Dirty mop water in a cleaning robot is filtered and runs back into the main water tank. This vessel receives it at about 1 litre a minute, holds three filter pads of 10 mm each, and must lift out by hand. It sits in the main tank's mouth, an opening of 224 × 114 mm in a flat top, lined by a rubber edge that takes 1 mm all round and stands 1 mm high. The full water level is 33 mm below that top, and a closed lid is 61 mm above it; from 120 mm to either side of the mouth's centre, the lid's ribs and hinges come down to 48 mm. On the top, 139 mm to one side of the mouth's centre, begins the head of a level switch. The hose ends in an M12 panel coupling, and a float switch in a 16 mm grommet must stop both pumps, the one that returns this water and the one that feeds the mop, when the filter clogs. The water is mildly alkaline. There will be 300 a year.

The filter has to stay above the water, or it would not drain. So the vessel is a wide tray with a shallower sump hanging into the mouth. It is rotationally moulded in HDPE with a 3 mm wall: the mould is cheap, and the cleaner does not attack the plastic.

The sump is 220 × 110 mm, 1 mm clear of the rubber edge on each side, and hangs 28 mm down. That leaves its floor about 6 mm above the full level. The pads lie in it, over ten 10 mm drain holes.

The tray is 250 × 140 mm, so it rests on the seal all round and stays clear of the level switch. At 44 mm high it fits under the lid. Its top is routed open to 222 × 112 mm, wide enough to take the pads out.

The 12.5 mm inlet and the 16 mm float hole are in opposite ends, at about half the tray's height, so the float acts before the rim is reached.

CAD program (CadQuery, mm):

```python
"""Recovery tank. z = 0 is the tray's underside, which lies on the rubber edge, 1 above the main tank's top."""

import cadquery as cq

TANK_R = 14
TUB, TUB_SUMP, TUB_WALL, TUB_MOUTH, TUB_FLOAT = (250, 140, 44), (220, 110, 28), 3, (222, 112), (-25, 24)  # the sump's floor is above the main tank's full level
COUPLING_Y = 25
COUPLING_D = 12


def oblong(length, width, radius, z, height):
    """A block with rounded upright edges, from z up, or down if height is negative."""
    return (
        cq.Workplane("XY", origin=(0, 0, z))
        .rect(length, width)
        .extrude(height)
        .edges("|Z")
        .fillet(radius)
    )


TANK_PORT = 16


def tub_skin(inset=0):
    """The recovery tank lies on the water tank, and its sump hangs inside it: the mop's water is used again, and has no way back but through the filter.
    A head of 39, from the underside of the middle pad, a felt, up to the float, drives 1 l/min through it, three times what the feed pump doses; there the float stops both pumps."""
    tray = (
        oblong(TUB[0] - 2 * inset, TUB[1] - 2 * inset, TANK_R - inset, inset, TUB[2] - 2 * inset)
        .faces("|Z")
        .edges()
        .fillet(8 - inset)
    )
    length, width = TUB_SUMP[0] - 2 * inset, TUB_SUMP[1] - 2 * inset
    sump = (
        oblong(length, width, TANK_R - inset, inset, -TUB_SUMP[2])
        .faces("<Z")
        .edges()
        .fillet(8 - inset)
    )
    # the corner where the sump meets the tray's underside
    corner = cq.selectors.BoxSelector(
        (-length / 2 - 1, -width / 2 - 1, inset - 0.5),
        (length / 2 + 1, width / 2 + 1, inset + 0.5),
        boundingbox=True,
    )
    return tray.union(sump).edges(corner).fillet(1.5 + inset)


TUB_DRAINS = [(x, y) for x in (-80, -40, 0, 40, 80) for y in (-28, 28)]
TUB_DRAIN, TUB_INLET_D, TUB_INLET = 10, COUPLING_D + 0.5, (COUPLING_Y, TUB[2] / 2)

mouth = oblong(TUB_MOUTH[0], TUB_MOUTH[1], TANK_R, TUB[2], -2 * TUB_WALL)
drains = (
    cq.Workplane("XY", origin=(0, 0, -TUB_SUMP[2]))
    .pushPoints(TUB_DRAINS)
    .circle(TUB_DRAIN / 2)
    .extrude(2 * TUB_WALL)
)
gauge = (
    cq.Workplane("YZ", origin=(TUB[0] / 2, 0, 0))
    .moveTo(*TUB_FLOAT)
    .circle(TANK_PORT / 2)
    .extrude(-2 * TUB_WALL)
)
inlet = (
    cq.Workplane("YZ", origin=(-TUB[0] / 2, 0, 0))
    .moveTo(*TUB_INLET)
    .circle(TUB_INLET_D / 2)
    .extrude(2 * TUB_WALL)
)

result = (
    tub_skin()
    .cut(tub_skin(TUB_WALL))
    .cut(mouth)
    .cut(drains)
    .cut(gauge)
    .cut(inlet)
)
```
